Two forearms meet at the wrist of a small dispensing arm. The other one carries the tool; this one only pushes and pulls the wrist sideways, with a few newtons. Its pivots are 82 mm apart.

Take its top face as zero. At the elbow it hangs under a link whose underside is at +2.3, on an M3 screw. Nothing else holds it level, so that joint must not rock. At the wrist it lies over the other forearm, whose top is at -3.7, and it has to stay above that within 35 mm of the wrist. An M3 screw joins them there.

Use the arm's flanged bearings: 7 mm body, 2.2 mm long, with a flange 8.1 × 0.8 mm. Small height errors between the forearms should not load the wrist. Light weight helps, as the arm starts and stops at every well. Quantity is 300 a year.

With only a few newtons along it, this piece can be plastic. I mill it from acetal, which is half as heavy as aluminium and takes bearings in a plain press fit; the seats are 6.94 mm for the 7 mm bodies.

The elbow gets two bearings, one from each side, so that it cannot rock. Their bodies fill 4.4 mm, and the lower flange sits in an 8.5 mm counterbore. That end is 8.3 mm thick and 12 mm wide, which leaves 1.75 mm of wall round the counterbore.

From 45 mm on, the arm steps up to a strip 8 mm wide and 3.2 mm thick, 0.5 mm above the other forearm. The strip also bends: over its 37 mm it gives way at about 3.6 N/mm, so a height error of 0.1 mm puts less than 0.4 N on the wrist. The wrist has one bearing, in an eye of 13 mm.

The model, in FreeCAD:

```python
"""Right forearm."""

import FreeCAD as App
import Part
from FreeCAD import Vector

RIGHT_FOREARM = 82
EYE_R = 6
LINK_W = 10
ACETAL_SEAT = 6.94
BEARING_BODY = 2.2
BLACK_T, BLACK_THIN, BLACK_STEP = 8.3, 3.2, 45


def track(length, width):
    """A round-ended band along x from the origin; length runs between the centres of its ends."""
    band = Part.makeBox(length, width, BLACK_T, Vector(0, -width / 2, -BLACK_T))
    ends = [Part.makeCylinder(width / 2, BLACK_T, Vector(x, 0, -BLACK_T)) for x in (0, length)]
    return band.multiFuse(ends).removeSplitter()


def blend(solid, radius):
    """Rounds the inside corners of a plan, as a cutter leaves them."""
    corners = [
        e for e in solid.Edges
        if e.BoundBox.ZLength > BLACK_T / 2
        and abs(abs(e.CenterOfMass.y) - (LINK_W - 2) / 2) < 0.01
    ]
    return solid.makeFillet(radius, corners)


forearm = track(RIGHT_FOREARM, LINK_W - 2).multiFuse([
    track(BLACK_STEP - EYE_R, 2 * EYE_R),
    Part.makeCylinder(EYE_R + 0.5, BLACK_T, Vector(RIGHT_FOREARM, 0, -BLACK_T)),
]).removeSplitter()
forearm = blend(forearm, 3.2)

forearm = forearm.cut(Part.makeBox(RIGHT_FOREARM, 20, BLACK_T, Vector(BLACK_STEP, -10, -BLACK_THIN - BLACK_T)))

bore_depth = BLACK_T - 2 * BEARING_BODY
forearm = forearm.cut(Part.makeCylinder(8.5 / 2, bore_depth + 1, Vector(0, 0, -BLACK_T - 1)))
for x in (0, RIGHT_FOREARM):
    forearm = forearm.cut(Part.makeCylinder(ACETAL_SEAT / 2, BLACK_T + 2, Vector(x, 0, -BLACK_T - 1)))

result = forearm.removeSplitter()
Part.show(result)
```
